The first gear of a toy robot's reduction drive turns on this fixed stud, at about 1,500 rpm, greased and in either direction. Measured from the front of a 1.2 mm aluminium sheet with a 2.1 mm hole, a loose distance bush (3.2 mm outside, 2.1 mm bore, 2 mm long) comes first, then the gear, 5.3 mm long with a 2.07 mm bore, whose rear must lie 2.6 mm out; a standard 1.5 mm retaining clip, 0.4 mm thick, keeps both on. The worst tooth load is 5.5 N, 6.5 mm out from the sheet, and behind the sheet a motor can leaves a radius of 1.9 mm round the stud; the yearly need is 20,000.

A 2 mm steel pin suits the gear's bore and leaves 0.07 mm to run in. I head it from C10C wire, which is ductile enough to be upset and later riveted; only the clip's groove is turned.

A collar 3.5 mm across and 0.6 mm high seats on the sheet. With the 2 mm bush it puts the gear 2.6 mm out. The tail is riveted behind the sheet to 2.9 mm across, which clears the motor by about 0.45 mm.

The shank is most stressed where it leaves the collar: 5.5 x (6.5 - 0.6) = 32 N mm, over a section modulus of 0.785 mm³, is 41 MPa. The groove, 1.5 mm across and 0.5 mm wide, starts 8.05 mm out. It lies beyond the gear, where there is no bending, and gives at least 0.15 mm of end play. The tip has a 0.2 mm chamfer to lead the gear on.

The model, in CadQuery:

```python
"""Gear stud 2."""

import cadquery as cq

T = 1.2  # the sheet that the stud is riveted in
TH = 0.9  # the gear's toothed wheel
LIP_T = 0.4
TUBE_L = 47
PLATE_F = TUBE_L / 2
FACE_F = PLATE_F + T
CASE_F = 8
STUD_D = 2
STUD_COLLAR = 0.6
CLIP_GROOVE = 1.5
CLIP_GROOVE_W = 0.5
GEAR_BUSHES = (2, 5)
PINION_L = 4
GEAR_L = LIP_T + TH + PINION_L


def turned(*profile):
    """A round piece from its half section (r, z)."""
    return cq.Workplane("XZ").polyline(profile).close().revolve(360, (0, 0), (0, 1))


def upset(d, head_d, head_t, bore=0):
    """The length of shank that makes a set head."""
    return head_t * (head_d**2 - bore**2) / (d**2 - bore**2)


def staked_end(d, head_d, head_t, z, blank, bore=0):
    """The half section of an end that is staked at height z, from its bore outward; as a blank it is still straight."""
    if blank:
        return [(bore / 2, z - upset(d, head_d, head_t, bore)), (d / 2, z - upset(d, head_d, head_t, bore))]
    return [(bore / 2, z - head_t), (head_d / 2, z - head_t), (head_d / 2, z), (d / 2, z)]


def stud_groove(bush):
    return STUD_COLLAR + bush + GEAR_L + 0.15


def gear_stud_profile(bush, blank=False):
    """With a 2 mm bush, as here, the stud has a clip's groove near its tip; with a 5 mm bush it is a longer stud without a groove, which reaches into a second plate."""
    r, groove, first = STUD_D / 2, stud_groove(bush), bush == GEAR_BUSHES[0]
    land = groove + CLIP_GROOVE_W
    end = land + 0.8 if first else FACE_F - 0.2 - CASE_F - T
    neck = [(r, groove), (CLIP_GROOVE / 2, groove), (CLIP_GROOVE / 2, land), (r, land)] * first
    return [*staked_end(STUD_D, 2.9, 0.45, -T, blank), (r, 0), (1.75, 0), (1.75, STUD_COLLAR), (r, STUD_COLLAR), *neck, (r, end - 0.2), (r - 0.2, end), (0, end)]


bush = 2
blank = False

result = turned(*gear_stud_profile(bush, blank))
```
